A drone carries a battery in a cage on each side of its hub. This flat frame surrounds the pack and bolts to the hub; one lies on top of the hub and one below, 59 mm apart between centres.

All positions are from the hub's axis, x outward. The pack, 137 x 104 mm at its lid and 134 x 101 mm where the frames surround it, is centred at x 296.5. Hub screws, M4: x 187, y ±33. A connector of 15 x 38 mm rises at x 187. Cage posts, M4: x 236 and 374, y ±62. Side walls, 2 mm thick with 20 mm tabs, stand at y ±62 (tabs at x 270 and 340) and at x 374 (tabs at y ±35). Keep clear of screw heads, 7.6 mm across, at x 197, y ±54.6, and of the drone's arms, 41 mm wide, which fold up past the frame on lines from the hub's axis at 22.5 degrees to x on either side. The hub's plates end at x 208.

A hard landing makes the pack weigh 110 N. Insulating material, please. 800 a year.

The frame sits beside live battery connectors, so I rout it from 3 mm phenolic laminate, which insulates and does not corrode.

The opening is 141 x 108 mm, 3.5 mm clear of the pack all round. Rails 15 mm wide surround it on three sides and carry the post holes and the slots for the walls. With the walls between them, the two frames act as a box: 110 N x 109.5 mm / 59 mm is 204 N in the plane of each. Beside a post hole the two rails leave 63 mm², so that pull is under 4 MPa. Between the hub's edge and the first posts, 28 mm, there is no wall, and the frames bend. Even if the upper one carries the whole load there, held at both ends, that is 110 N x 28 mm / 2 = 1540 N mm on 31.5 mm³, or 49 MPa. With the pull it makes 52 MPa, about half of what phenolic laminate bears in bending.

Toward the hub the frame narrows to a tongue, 82 mm wide at its end, which passes between the screw heads. It carries the two hub screws and a hole for the connector. The frame's shoulders stay 24 mm from the arms' middle lines, so the arms fold past them with over 3 mm to spare.

The lower frame does not need that hole, but one shape then serves all four places.

CAD program (FreeCAD, mm):

```python
"""Cage frame."""

import FreeCAD as App
import Part
from FreeCAD import Vector

CLEAR = {3: 3.4, 4: 4.5, 5: 5.5, 6: 6.6}
PLATE_T = 3
WALL_T = 2
TAB_L = 20
TAB_PLAY = 0.2
PACK_X = 296.5
PACK_L = 137
PACK_W = 104
PACK_CORNER = 8
CAGE_BACK, CAGE_FRONT, CAGE_W, CAGE_PLAY, CAGE_CORNER = 176, 382, 138, 2, 4
CAGE_TONGUE = ((CAGE_BACK, 41), (205, 47), (229, CAGE_W / 2))
POST_X = (236, 374)
POST_Y = 62
CAGE_TABS = (-35, 35)
CAGE_WALL_X = sum(POST_X) / 2
PLUG_X = 187
PLUG_SCREW_Y = 33
SHROUD = (15, 38)
PLUG_HOLE = (SHROUD[0] + 0.6, SHROUD[1] + 0.6)


def outline(points, radius):
    corners = [Vector(x, y, 0) for x, y in points]
    face = Part.Face(Part.makePolygon(corners + corners[:1]))
    solid = face.extrude(Vector(0, 0, PLATE_T))
    upright = [e for e in solid.Edges if e.BoundBox.ZLength > PLATE_T / 2]
    return solid.makeFillet(radius, upright)


def rounded_rectangle(x, length, width, radius):
    l, w = length / 2, width / 2
    return outline([(x - l, -w), (x + l, -w), (x + l, w), (x - l, w)], radius)


POSTS = [(x, y) for x in POST_X for y in (-POST_Y, POST_Y)]
CAGE_SLOTS = [
    App.Placement(Vector(CAGE_WALL_X + s, y, 0), App.Rotation())
    for y in (-POST_Y, POST_Y) for s in CAGE_TABS
] + [
    App.Placement(Vector(POST_X[1], s, 0), App.Rotation(Vector(0, 0, 1), 90))
    for s in CAGE_TABS
]


def tab_slot():
    l = (TAB_L + TAB_PLAY) / 2
    r = (WALL_T + TAB_PLAY) / 2
    wire = Part.Wire([
        Part.LineSegment(Vector(-l, -r, 0), Vector(l, -r, 0)).toShape(),
        Part.Arc(Vector(l, -r, 0), Vector(l + r, 0, 0), Vector(l, r, 0)).toShape(),
        Part.LineSegment(Vector(l, r, 0), Vector(-l, r, 0)).toShape(),
        Part.Arc(Vector(-l, r, 0), Vector(-l - r, 0, 0), Vector(-l, -r, 0)).toShape(),
    ])
    return Part.Face(wire).extrude(Vector(0, 0, PLATE_T))


side = [*CAGE_TONGUE, (CAGE_FRONT, CAGE_W / 2)]
frame = outline([(x, -y) for x, y in side] + side[::-1], CAGE_CORNER)

cuts = [
    rounded_rectangle(PACK_X, PACK_L + 2 * CAGE_PLAY, PACK_W + 2 * CAGE_PLAY, PACK_CORNER),
    rounded_rectangle(PLUG_X, *PLUG_HOLE, 3),
]
for x, y in [*POSTS, (PLUG_X, PLUG_SCREW_Y), (PLUG_X, -PLUG_SCREW_Y)]:
    cuts.append(Part.makeCylinder(CLEAR[4] / 2, PLATE_T, Vector(x, y, 0)))
for place in CAGE_SLOTS:
    cuts.append(tab_slot().transformed(place.toMatrix()))

result = frame.cut(cuts)
Part.show(result)
```
